This housing joins a strain wave gear and its output bearing to a robot link. Take z = 0 at the link's face, with +z toward the output. The link has a 176.1 mm bore below that face and 18 M6 threads on a 190 mm circle. A crossed roller bearing, 120 × 180 × 25, ends at z = 31 on a 0.5 mm shim; a clamp ring of 200 mm diameter holds it from above. The gear's toothed ring, 170 mm across with sixteen 9 mm holes on a 150 mm circle, seats at z = −35.5. Its cup turns inside at up to 127 mm diameter, and a 133 mm hub turns from z = 0 up. A 202 mm seal lip comes over the clamp ring and runs at z = 2 to 3. The joint slips at 2400 N m and sees 1030 N m of tilting. Grease inside, hose water outside; 1200 a year.

Everything is round and must be concentric, so I turn it from hollow bar. The choice is 7075-T6, because the threads are loaded hard: to hold 2400 N m by friction, each of sixteen M8 needs 2400 / (16 × 0.075 × 0.15) = 13.3 kN. They get 19 mm of thread.

The bearing seat is 180.03 mm, and its shoulder backs only the outer ring, from 164 mm out. The rim stops at z = 29, so the bearing stands 2 mm proud and centres the clamp ring. Between the 180 mm seat and the 200 mm rim, eighteen 6.6 mm holes leave 1.7 mm on either side. Six M4 threads between them keep the gear together on the bench.

The seal's land is 202 mm across and 4.5 mm long, with a 15° cone up to the 200 mm rim, so the lip passes clear before it stretches. The land stays bare aluminium; whether the lip wears it is to be tested. The toothed ring sits in a 6 mm deep pilot, and a 135 mm bore clears cup and hub.

The model, in FreeCAD:

```python
"""Large gear housing. Carries the crossed roller bearing and the circular spline. The seam seal's land is raised, so that the lip passes clear of screw heads and clamp ring and first touches the cone."""

import math
import FreeCAD as App
import Part
from FreeCAD import Vector

CROSSED_ROLLER_BEARING_D = 120  # bore
CROSSED_ROLLER_BEARING_OD = 180  # outer diameter
CROSSED_ROLLER_BEARING_B = 25  # width


# J1 and J2: a cup component set 50 in a housing that is made here (GEAR), because the hollow unit 50 is as wide as the link
class LARGE:
    flange_d, flange_pcd, flange_n, flange_m = 200, 190, 18, 6
    body_d = 176
    out_z = 31
    land_d = 202  # the seam seals are made to order


class GEAR:
    spline_d, spline_pcd, spline_n, spline_m, spline_thread = 170, 150, 16, 8, 19
    cup_len = 34.5
    boss_z = -1
    bearing = (CROSSED_ROLLER_BEARING_D, CROSSED_ROLLER_BEARING_OD, CROSSED_ROLLER_BEARING_B)
    shoulders = (133, 164)
    room_d = 135
    land_w = 4.5
    bench_m, bench_thread = 4, 12
    clamp_pilot = 2


GEAR.spline_z = GEAR.boss_z - GEAR.cup_len  # where the circular spline seats
SHIM_T, NIP = 0.5, 0.03
PLAY = 0.03
LEAD_IN = 2 * math.tan(math.radians(15))  # of the cone that leads a seal's lip onto its land: diameter to length

PITCH = {2: 0.4, 3: 0.5, 4: 0.7, 5: 0.8, 6: 1, 8: 1.25, 10: 1.5, 14: 2}
CLEAR = {3: 3.4, 4: 4.5, 5: 5.5, 6: 6.6, 8: 9, 10: 11, 14: 15.5}
TAP_DRILL = {3: 2.5, 4: 3.3, 5: 4.2, 6: 5, 8: 6.8, 10: 8.5, 14: 12}
GEAR.bearing_z = LARGE.out_z - GEAR.bearing[2]
GEAR.rim_z = LARGE.out_z - GEAR.clamp_pilot  # the outer ring stands proud of its housing, and centres the clamp ring
GEAR.shoulder_z = GEAR.bearing_z - SHIM_T + NIP  # of housing and hub


def chamfered(profile):
    """Corners, in the XZ plane, of a turned profile that is given as (diameter, z) or (diameter, z, chamfer)."""
    corners, points = [Vector(p[0] / 2, 0, p[1]) for p in profile], []
    for k, (corner, given) in enumerate(zip(corners, profile)):
        if len(given) == 3:
            for other in (corners[k - 1], corners[(k + 1) % len(corners)]):
                points.append(corner + (other - corner).normalize() * given[2])
        else:
            points.append(corner)
    return points


def turned(profile):
    """The body of revolution of a profile about the Z axis."""
    points = chamfered(profile)
    face = Part.Face(Part.makePolygon(points + points[:1]))
    return face.revolve(Vector(0, 0, 0), Vector(0, 0, 1), 360)


def circle_of(pcd, count, start=0):
    """x, y of the holes of a bolt circle."""
    angles = [math.radians(start + 360 * k / count) for k in range(count)]
    return [(pcd / 2 * math.cos(a), pcd / 2 * math.sin(a)) for a in angles]


def rods(points, d, z0, z1):
    """A cylinder from z0 to z1 at each point: holes, where they are subtracted."""
    return [Part.makeCylinder(d / 2, abs(z1 - z0), Vector(x, y, min(z0, z1))) for x, y in points]


def blind_threads(points, m, z, depth):
    """Tapped holes from the face at z (a negative depth goes down), drilled three pitches deeper."""
    run_on = math.copysign(3 * PITCH[m], depth)
    return rods(points, m, z, z + depth) + rods(points, TAP_DRILL[m], z + depth, z + depth + run_on)


def flange_holes(j):
    return circle_of(j.flange_pcd, j.flange_n, 180 / j.flange_n)


SPLINE_HOLES = circle_of(GEAR.spline_pcd, GEAR.spline_n, 180 / GEAR.spline_n)
CLAMP_HOLES = circle_of(LARGE.flange_pcd, 6)


def gear_housing_profile():
    j, g = LARGE, GEAR
    seat, pilot, rear, cone = g.bearing[1] + PLAY, g.spline_d + PLAY, g.spline_z - 6, (j.land_d - j.flange_d) / LEAD_IN
    return [(seat, g.rim_z, 0.5), (j.flange_d, g.rim_z, 0.3), (j.flange_d, g.land_w + cone), (j.land_d, g.land_w), (j.land_d, 0, 0.3), (j.body_d - PLAY, 0), (j.body_d - PLAY, rear, 0.8), (pilot, rear, 0.5), (pilot, g.spline_z),
            (g.room_d, g.spline_z, 0.5), (g.room_d, g.bearing_z - 2), (g.shoulders[1], g.bearing_z - 2), (g.shoulders[1], g.shoulder_z), (seat, g.shoulder_z)]


j, g = LARGE, GEAR
housing = turned(gear_housing_profile())
housing = housing.cut(rods(flange_holes(j), CLEAR[j.flange_m], 0, g.rim_z) + blind_threads(CLAMP_HOLES, g.bench_m, g.rim_z, -g.bench_thread))
housing = housing.cut(blind_threads(SPLINE_HOLES, g.spline_m, g.spline_z, g.spline_thread))

result = housing
Part.show(result)
```
